Where a vacuum robot's arm meets its shaft, a disc that turns with them has to catch dust from the main bearings above, and 300 a year are needed. Heights count from the shaft's end face, 54.5 mm across, from which a 35 mm pilot projects downward; the arm's first link seats 3 mm below the face and is held through the disc by six M4 screws and a 4 mm dowel on a 42 mm circle, the dowel midway between two screws. A fixed ring of 113 mm ends 0.5 mm above the face and has a groove from 102 to 109 mm across, 2 mm deep, to hold dust back; the joint passes 6 N m and carries a wafer whose far edge, 711 mm out, may sag 1 mm, at 1e-7 mbar and after bakes at 80 °C.

The disc is both a dust tray and a shim in the arm's main joint. As a shim it must be parallel: an error of 0.01 mm across the 54.5 mm face would move the wafer's far edge by 0.01 x 711 / 54.5 = 0.13 mm. I turn it from 6061-T6 bar and face both sides. It is mainly squeezed, so aluminium is strong enough, and it adds little weight to the arm.

As a tray it covers the whole fixed ring, 113 mm. A lip from 103 to 108 mm stands 2 mm high and enters the groove by 1.5 mm. It keeps 0.5 mm on each side and above, so nothing rubs, and dust has no straight way out.

The 35 mm bore centres on the shaft's pilot. All seven holes are 4.5 mm, the dowel's too, so the dowel sets the link directly against the shaft.

The part in build123d (millimetres):

```python
"""Shoulder disc. A tray that turns with the arm under the main bearings; its lip makes a labyrinth with the shoulder ring.
z = 0 on the underside, against the first link; the shaft's end face lies at z = 3."""

import math
from collections import namedtuple
from build123d import *

Screws = namedtuple("Screws", "standard d length places thread_depth vented", defaults=[0, False])
FINE_EDGE = 0.3
RING_EDGE = 0.2
CAP_SCREW = "ISO4762"
CLEARANCE = {2: 2.4, 2.5: 2.9, 3: 3.4, 4: 4.5, 5: 5.5}
OUTER_PILOT_D = 35
SHOULDER_D = 113
SHOULDER_DISC_T = 3
LIP_H, SHOULDER_LIP_BORE, SHOULDER_LIP_W = 2, 103, 2.5  # the dust lip, which runs in a groove of the fixed ring
FIRST_CIRCLE = 42


def polar(r, angle):
    return r * math.cos(math.radians(angle)), r * math.sin(math.radians(angle))


def circle(d, count, first=0):
    return [polar(d / 2, first + 360 * k / count) for k in range(count)]


FIRST_SCREWS = Screws(CAP_SCREW, 4, 16, circle(FIRST_CIRCLE, count=6), thread_depth=9.5, vented=True)
FIRST_DOWEL = polar(FIRST_CIRCLE / 2, 30)
DOWNWARD = (Align.CENTER, Align.CENTER, Align.MAX)


def level(z):
    """A face that looks up."""
    return Pos(0, 0, z)


def on(face, points):
    return [Pos(point) * face for point in points]


def half_section(*corners):
    """The half section of a turned piece from its corners (diameter, z) or (diameter, z, chamfer)."""
    spots = [Vector(c[0] / 2, c[1]) for c in corners]
    points = []
    for k, (corner, spot) in enumerate(zip(corners, spots)):
        neighbours = spots[k - 1], spots[(k + 1) % len(spots)]
        points += [spot + (n - spot).normalized() * corner[2] for n in neighbours] if len(corner) == 3 else [spot]
    with BuildSketch(Plane.XZ) as section:
        Polygon(*points, align=None)
    return section.sketch


def drilled(face, points, d, depth):
    with Locations(*on(face, points)):
        Cylinder(d / 2, depth, align=DOWNWARD, mode=Mode.SUBTRACT)


top, lip, crest = SHOULDER_DISC_T, SHOULDER_LIP_BORE + 2 * SHOULDER_LIP_W, SHOULDER_DISC_T + LIP_H
with BuildPart() as disc:
    revolve(half_section(
        (OUTER_PILOT_D, 0, FINE_EDGE), (SHOULDER_D, 0, FINE_EDGE), (SHOULDER_D, top, FINE_EDGE), (lip, top), (lip, crest, RING_EDGE),
        (SHOULDER_LIP_BORE, crest, RING_EDGE), (SHOULDER_LIP_BORE, top), (OUTER_PILOT_D, top, FINE_EDGE)), Axis.Z)
    drilled(level(SHOULDER_DISC_T), [*FIRST_SCREWS.places, FIRST_DOWEL], CLEARANCE[FIRST_SCREWS.d], SHOULDER_DISC_T)

result = disc.part
```
